A hardened 2 mm dowel (m6) carries the last intermediate gear of a servo. Its top end needs support in the cover, which is glass-filled nylon, and at stall that end pushes sideways with 170 N. The bare pin would dig into the nylon.

Take the gear's top face as zero and measure upward. The pin ends at 2.4 mm, with a 0.16 mm rounded edge. The cover's boss begins at 0.35 mm with a 0.3 mm lead-in, and has room for a seat up to 5 mm across and 2.8 mm deep from zero. The gear turns at up to 236 rpm and may rise 0.2 mm before it touches anything; what it touches must not be the nylon. The cover is lowered over the pin at assembly and must lift off again. Quantity: 100,000 a year.

The load has to reach the nylon over a wider face than the pin offers. A ring 4.5 mm across does this. It bears over about 1.75 mm of depth, so the nylon sees 170 / (4.5 × 1.75) = 22 MPa, against about 53 MPa under the bare pin, whose rounded edge leaves it only 1.59 mm.

It is turned from C360 brass rod, which cuts cleanly and runs well against hardened steel. The bore is reamed to 2.02 mm, a slip fit on the m6 pin, and the ring is pressed into a seat moulded at 4.45 mm, so the cover comes off while the bush stays in it. A 0.3 mm chamfer on the gear's side finds the pin as the cover comes down.

The bush is 2.4 mm long and stands 0.15 mm proud of the boss, so the gear's end face rubs on brass. Both outer edges have a 0.2 mm chamfer, which makes the ring the same outside from either end and leads it into its seat.

The part in build123d (millimetres):

```python
"""Pin bush. Its thrust face lies on z = 0, which is 0.2 mm above the gear's top face."""

from build123d import *

LEAD_IN = 0.3
PIN_BORE = 2.02
BUSH_D = 4.5
BUSH_L = 2.4
BUSH_CHAMFER = 0.2


def turned(*corners):
    """The half section of a round piece about z, from (diameter, z) corners."""
    with BuildSketch(Plane.XZ) as section:
        Polygon(*[(d / 2, z) for d, z in corners], align=None)
    return section.sketch


edge = BUSH_CHAMFER
with BuildPart() as bush:
    revolve(turned((PIN_BORE + 2 * LEAD_IN, 0), (BUSH_D - 2 * edge, 0), (BUSH_D, edge), (BUSH_D, BUSH_L - edge), (BUSH_D - 2 * edge, BUSH_L),
                   (PIN_BORE, BUSH_L), (PIN_BORE, LEAD_IN)), Axis.Z)

result = bush.part
```
